The payload of a survey drone slides into a clamp on this crossbar, which hangs between two uprights. From the middle of its top face, the uprights end at 107.5 mm left and right, each 12 mm thick and 30 mm wide, with an M5 thread. The payload has a standard 38 mm dovetail plate underneath with 45 degree flanks, running fore and aft. One flank is gripped by a separate loose jaw, 36 mm long, which reaches to 40 mm on the right and has M4 threads at 28 mm, 10 mm fore and aft. Two screw heads, 5.5 mm across, hang 3 mm below the plate at 25 mm fore and aft as end stops. The scanner's window starts 73 mm ahead. A hard landing presses down with 600 N. The crossbar should come off by hand. We make 60 aircraft a year, with one each.

The fixed jaw is part of the bar, so the payload always returns to the same line; only the loose jaw moves. It stands 5 mm high, with a 45 degree undercut that a dovetail cutter makes, and the rest is plain milling from 6061 flat bar.

The bar is 231 x 36 x 8 mm. Its width matches the loose jaw, stays clear of the window, and leaves 4.25 mm to each stop head. Holes of 5.5 mm at the ends take thumb screws into the uprights, and two of 4.5 mm take the jaw's screws.

Two slots of 52 x 22 mm save about 45 g. They leave 14 mm of width, and the worst section lies 51 mm from the middle: 300 N x 56.5 mm / (14 x 8² / 6) = 114 MPa, which 6061-T6 carries. The right-hand slot starts 4 mm beyond the loose jaw.

The part in build123d (millimetres):

```python
"""Cradle base. z = 0 on its top face; the fixed jaw of the dovetail stands on it."""

from build123d import *

CLEAR = {2.5: 2.9, 3: 3.4, 4: 4.5, 5: 5.5, 6.35: 6.8}
SIDE_X = 101.5
SIDE_T = 12
BASE_T = 8
BASE_W = 36
DOVETAIL, DOVETAIL_H, JAW_H = (38, 120, 8), 4, 5  # Arca-type plate
JAW_SCREWS = [(28, 10), (28, -10)]


def round_holes(points, d):
    with Locations(*points):
        Circle(d / 2, mode=Mode.SUBTRACT)


DOVE_FOOT, DOVE_NECK = DOVETAIL[0] / 2, DOVETAIL[0] / 2 - DOVETAIL_H
BASE_SCREW_X = SIDE_X + SIDE_T / 2

with BuildPart() as base:
    with BuildSketch():
        RectangleRounded(2 * (SIDE_X + SIDE_T + 2), BASE_W, 5)
        with Locations((70, 0), (-66, 0)):
            SlotOverall(52, 22, mode=Mode.SUBTRACT)
        round_holes([(BASE_SCREW_X, 0), (-BASE_SCREW_X, 0)], CLEAR[5])
        round_holes(JAW_SCREWS, CLEAR[4])
    extrude(amount=-BASE_T)
    with BuildSketch(Plane.XZ):
        Polygon((-DOVE_FOOT - 8, 0), (-DOVE_FOOT, 0), (-DOVE_NECK - 0.5, DOVETAIL_H - 0.5), (-DOVE_NECK - 0.5, JAW_H), (-DOVE_FOOT - 8, JAW_H),
                align=None)
    extrude(amount=BASE_W / 2, both=True)

result = base.part
```
